Clamp a 2 mm heater wire inside the end of a 6 mm rod. The datum is the rod's tip, on its axis, measured down the rod.

The wire lies on the axis. Half of the rod is cut away from 1.5 to 7.5 mm, which lays the wire bare on one side. An M3 x 8 socket screw, with a head 5.5 mm across, presses on the wire with 440 N; the underside of its head ends up 8.9 mm from the rod's axis and must touch nothing. A ceramic bush begins at 8 mm.

The rod stands 11 mm from the centre of a port with a 17.4 mm radius. The screw points 105° away from the outward direction.

Ultra-high vacuum, hot wire close by, 350 °C bakes. It must slide off for service. 900 needed yearly.

The screw needs a thread that takes its reaction round to the back of the rod, so this is a ring of 304L. It is turned from bar, then bored and tapped in a jig.

The ring is 11 mm across and 7 mm long, so it covers the rod's cut-out with half a millimetre at each end and stays above the bush. The bore is 6.5 mm, an easy slide on the rod.

Bored centrally, the ring would give the thread only 2.25 mm. I move the bore 0.75 mm off centre, which gives 3 mm of thread, one screw diameter, and leaves 1.5 mm at the back, where the ring bears on the rod.

When tight, the ring's outside is 6.5 mm from the rod's axis on the screw side, 2.4 mm short of the head. All the screw's force therefore reaches the wire.

CAD program (OpenSCAD, mm):

```openscad
// Collar. The origin is the ring's centre: 4.5 mm down the rod from its tip and,
// when tight, 1 mm from the rod's axis towards the screw's head.
// X points to the screw's head, Z to the rod's tip.

$fn = 96;

EDGE = 0.2;
COLLAR_D = 11;
COLLAR_BORE = 6.5;
COLLAR_OFFSET = 0.75;
COLLAR_L = 7;
SCREW_D = 3;

eps = 0.01;

// A cylinder centred on the origin, with both rims chamfered.
module chamfered_cylinder(d, l, edge) {
    rotate_extrude()
        polygon([
            [0, -l / 2],
            [d / 2 - edge, -l / 2],
            [d / 2, -l / 2 + edge],
            [d / 2, l / 2 - edge],
            [d / 2 - edge, l / 2],
            [0, l / 2]
        ]);
}

difference() {
    chamfered_cylinder(COLLAR_D, COLLAR_L, EDGE);

    // off centre, so that the thick side takes the thread
    translate([-COLLAR_OFFSET, 0, 0])
        cylinder(d = COLLAR_BORE, h = COLLAR_L + 2 * eps, center = true);

    rotate([0, 90, 0])
        cylinder(d = SCREW_D, h = COLLAR_D);
}
```
